Design the piece that locks a jack to its rig. It passes through two steel cheeks, 47 mm apart over their outer faces before a coat of up to 0.1 mm on each, and through the 40 mm wide beam between them. All holes are 10.5 mm and in line. It sees at most 0.34 kN across its length, since the jack's thrust goes into the beam elsewhere. It must not work out endwise, yet a user must be able to take it out with simple hand tools. Damp workshop air; 20,000 a year.

Strength does not size this pin: 0.34 kN in double shear on a 10 mm diameter is about 2 MPa. The 10.5 mm holes do, so it is 10 mm. That allows soft C10C wire, cold headed, which is the cheap way to get a head at this volume.

The head is 13.5 mm across and 3 mm thick and stops the pin on one side. On the other, a standard E-clip sits in a rolled groove, 8 mm at its bottom and 1.05 mm wide for the 1 mm clip. The groove starts 47.7 mm from the head, so coat and bending tolerance do not keep the clip from going on. It lies outside the cheeks, clear of the shear planes. Some 3 mm of pin is left beyond it, with a 1 mm chamfer to find the holes. Zinc plating keeps the pin from rusting in place.

The model, in CadQuery:

```python
"""Cross pin."""

import cadquery as cq

CHANNEL_W = 47
CROSS_HEAD_D = 13.5
CROSS_HEAD_H = 3
CROSS_PIN_D = 10
CROSS_PIN_L = 52
CLIP_D = 8
CLIP_GROOVE_W = 1.05
CLIP_AT = CHANNEL_W + 0.7  # room for the coat and the two bends

head = (
    cq.Workplane("XY")
    .circle(CROSS_HEAD_D / 2)
    .extrude(-CROSS_HEAD_H)
    .faces("<Z")
    .edges()
    .fillet(0.6)
)

shank = (
    cq.Workplane("XY")
    .circle(CROSS_PIN_D / 2)
    .extrude(CROSS_PIN_L)
    .faces(">Z")
    .edges()
    .chamfer(1)
)

clip_groove = (
    cq.Workplane("XY", origin=(0, 0, CLIP_AT))
    .circle(CROSS_PIN_D)
    .circle(CLIP_D / 2)
    .extrude(CLIP_GROOVE_W)
)

result = head.union(shank).cut(clip_groove)
```
